Two of these give a gantry carriage's guide rails a true seat on the face of a welded box beam with an 8 mm wall. The rail is 2,000 mm long and 28 mm wide, and runs level. Measured from its centreline and middle, it has 25 M8 screws at 80 mm pitch, which reach 11 mm below its underside. That underside must lie 12 mm off the beam's face. The running blocks pass 6 mm above the rail's seat on both sides. The carriage hangs in front of the beam: one rail may carry its full 4.5 kN of weight and, at the same time, about 5 kN of pull away from the beam, shared by two blocks. The rail has to be straight although welding distorts the beam. The milling table takes 2,500 mm. Forty are needed a year.

Welding would spoil any seat finished beforehand. So this is S235 flat bar, welded to the beam first and milled once the beam has been straightened and stress-relieved. At 2,000 mm it lies within the table's travel, so seat and shoulder are cut in line.

The seat is 31 mm wide for the 28 mm rail and stands 12 mm off the beam. Below the rail a shoulder rises 4 mm. The rail rests on it, so the carriage's weight doesn't depend on screw friction, and pushing the rail against it makes it straight. The blocks still clear it by 2 mm.

The M8 threads lie in the bar, where 11 mm of engagement fits. If a single screw took one block's 2.5 kN, it would see about 70 MPa.

The model, in FreeCAD:

```python
"""Y rail pad. The rail stands on its shoulder. Its back, z = 0, lies on the beam's face; y is up, and y = 0 is the rail's centreline."""

import FreeCAD as App
import Part
from FreeCAD import Vector

PAD_T = 12  # how far the rail's seat stands off the beam
RAIL_DATUM = 4


def row(count, pitch):
    return [(k - (count - 1) / 2) * pitch for k in range(count)]


def rail_holes(pitch, length):
    return row(round(length / pitch), pitch)


# ISO 12090 size 30
HG30_RAIL_W = 28
HG30_PITCH = 80
Y_RAIL_L = 2000
Y_PAD_EDGES = (17, -21)
Y_RAIL_SCREWS = rail_holes(HG30_PITCH, Y_RAIL_L)


def seat_bar(ends, edge, shoulder, back, datum, seat=PAD_T):
    """A bar along x. Its seat runs from y = edge to y = shoulder; from there to y = back it stands higher by `datum`."""
    section = [(edge, 0), (back, 0), (back, seat + datum), (shoulder, seat + datum), (shoulder, seat), (edge, seat)]
    if back < edge:
        section.reverse()
    points = [Vector(ends[0], y, z) for y, z in section]
    face = Part.Face(Part.makePolygon(points + points[:1]))
    return face.extrude(Vector(ends[1] - ends[0], 0, 0))


bar = seat_bar((-Y_RAIL_L / 2, Y_RAIL_L / 2), Y_PAD_EDGES[0], -HG30_RAIL_W / 2, Y_PAD_EDGES[1], RAIL_DATUM)
holes = [Part.makeCylinder(8 / 2, PAD_T + 2, Vector(x, 0, -1)) for x in Y_RAIL_SCREWS]

result = bar.cut(holes)
Part.show(result)
```
